- Carries the bearings and worm on which a robot's camera pedestal turns about a fixed spindle.
- Datum: pan axis and the pedestal's inner floor, z up.
- Floor: 8 thick, 56 hole, screw holes at (±28, ±26).
- Spindle: 25 across, shoulder at z 0. Two 6005 bearings (47 x 12) stand on it, with a 47 x 7 shaft seal below.
- Worm wheel: 63 across, middle at z 39.75; its hub starts at z 25.75.
- Worm: axis 38 from the pan axis at z 39.75, in two 22 x 7 bearings, 20.5 to 27.5 from its middle. End plates outside take its thrust.
- An angle sensor screws on opposite the worm, 28 from the axis, M3 at ±16, z 19.25.
- Loads: 200 N sideways at z 270; pan torque up to 14 N m.
- Sealed, greased; 100 a year.

Worm and wheel mesh well only if their axes keep 38 mm apart, so one block holds both sets of bearings. I mill it from 6061, with spigot and main bore in one set-up and both worm seats in one pass.

The bore is 47 right through. Seal and bearings share it, and a circlip in a groove between the bearings is their shoulder. The push loads the upper bearing with 200 × 264 / 13.75 = 3.8 kN, within a 6005's static rating of about 6.5. A 56 mm spigot centres the frame in the floor and takes the side force.

Two ears, 7 thick, carry the worm. Their inner faces stand 21 from the middle, which clears the wheel by 0.4 mm. Worm thrust is 14 / 0.030 = 467 N. M3 threads round each seat hold the end plates. The upper pair bends the 6 mm of width left beside the seat: 233 × 10.5 / (6 × 7² / 6) = 50 MPa.

The part in CadQuery (millimetres):

```python
"""Pan frame. The origin is on the pan axis at the worm wheel's middle, 39.75 above the pedestal's inner floor; z is up, and the worm lies along x at y = -38."""

import cadquery as cq

SLIP = 0.04
RING_TIGHT = 0.01
PITCH = {3: 0.5, 4: 0.7, 5: 0.8, 6: 1, 8: 1.25}
CLIP_PLAY = 0.05


def four(x, y):
    return [(sx * x, sy * y) for sx in (1, -1) for sy in (1, -1)]


def rod(d, z0, z1):
    return cq.Workplane("XY", origin=(0, 0, z0)).circle(d / 2).extrude(z1 - z0)


def tap_blind(body, plane, origin, points, m, depth):
    holes = cq.Workplane(plane, origin=origin).pushPoints(points)
    body = body.cut(holes.circle(m / 2).extrude(depth))
    return body.cut(holes.circle(round(m - PITCH[m] + 0.01, 1) / 2).extrude(depth + 2 * PITCH[m]))


PED_Z = 582
PED_FLOOR_Z = 590
PAN_BEARING, WORM_BEARING = (25, 47, 12), (8, 22, 7)  # 6005, 708 A
CLIP_47 = (41, 49.5, 1.75)  # DIN 472: bore as fitted, groove, thickness
PAN_BORE, WORM_BORE = (ring[1] - RING_TIGHT for ring in (PAN_BEARING, WORM_BEARING))
PAN_CLIP_Z = PED_FLOOR_Z + PAN_BEARING[2]
PAN_HUB_Z = PAN_CLIP_Z + CLIP_47[2] + PAN_BEARING[2]
PAN_FRAME_SPIGOT_D = 56
PAN_FRAME_SCREWS = four(28, 26)
WORM_MODULE = 1
WORM_D = 16
WHEEL_TEETH = 60
WHEEL_HUB = 14
WORM_CENTRES = (WORM_D + WORM_MODULE * WHEEL_TEETH) / 2
PAN_WHEEL_Z = PAN_HUB_Z + WHEEL_HUB
EAR_IN = 21
EAR_OUT = 28
EAR_HALF = 14
EAR_SCREWS = four(10.5, 10.5)
READ_HEAD_SCREWS = [(-16, 0), (16, 0)]
PAN_LEDGE_Z = -24.5


def worm_ears(body, z0):
    """The two ears that carry the worm, standing on z0, and the threads for the angle sensor."""
    middle = (EAR_IN + EAR_OUT) / 2
    ears = (
        cq.Workplane("XY", origin=(0, -WORM_CENTRES, z0))
        .pushPoints([(middle, 0), (-middle, 0)])
        .rect(EAR_OUT - EAR_IN, 2 * EAR_HALF)
        .extrude(EAR_HALF - z0)
    )
    worm = cq.Workplane("YZ", origin=(-EAR_OUT, -WORM_CENTRES, 0))
    body = (
        body.union(ears)
        .cut(worm.circle(WORM_BORE / 2).extrude(2 * EAR_OUT))
        .cut(worm.pushPoints(EAR_SCREWS).circle(3 / 2).extrude(2 * EAR_OUT))
    )
    return tap_blind(body, "XZ", (0, EAR_OUT, -20.5), READ_HEAD_SCREWS, 3, 7)


floor, top, clip = PED_FLOOR_Z - PAN_WHEEL_Z, -WHEEL_HUB, PAN_CLIP_Z - PAN_WHEEL_Z
front = -WORM_CENTRES - EAR_HALF

frame = (
    cq.Workplane("XY", origin=(0, front, floor))
    .box(70, 33 - front, PAN_LEDGE_Z - floor, centered=(True, False, False))
    .edges("|Z")
    .fillet(5)
)
frame = frame.union(rod(PAN_FRAME_SPIGOT_D - SLIP, PED_Z - PAN_WHEEL_Z, floor))
frame = frame.union(
    cq.Workplane("XY", origin=(0, front, floor))
    .box(2 * EAR_OUT, EAR_OUT - front, top - floor, centered=(True, False, False))
)
frame = worm_ears(frame, top)
frame = frame.cut(rod(PAN_BORE, PED_Z - PAN_WHEEL_Z, top))
frame = frame.cut(rod(CLIP_47[1], clip - CLIP_PLAY, clip + CLIP_47[2] + CLIP_PLAY))
frame = tap_blind(frame, "XY", (0, 0, floor), PAN_FRAME_SCREWS, 5, 10)

result = frame
```
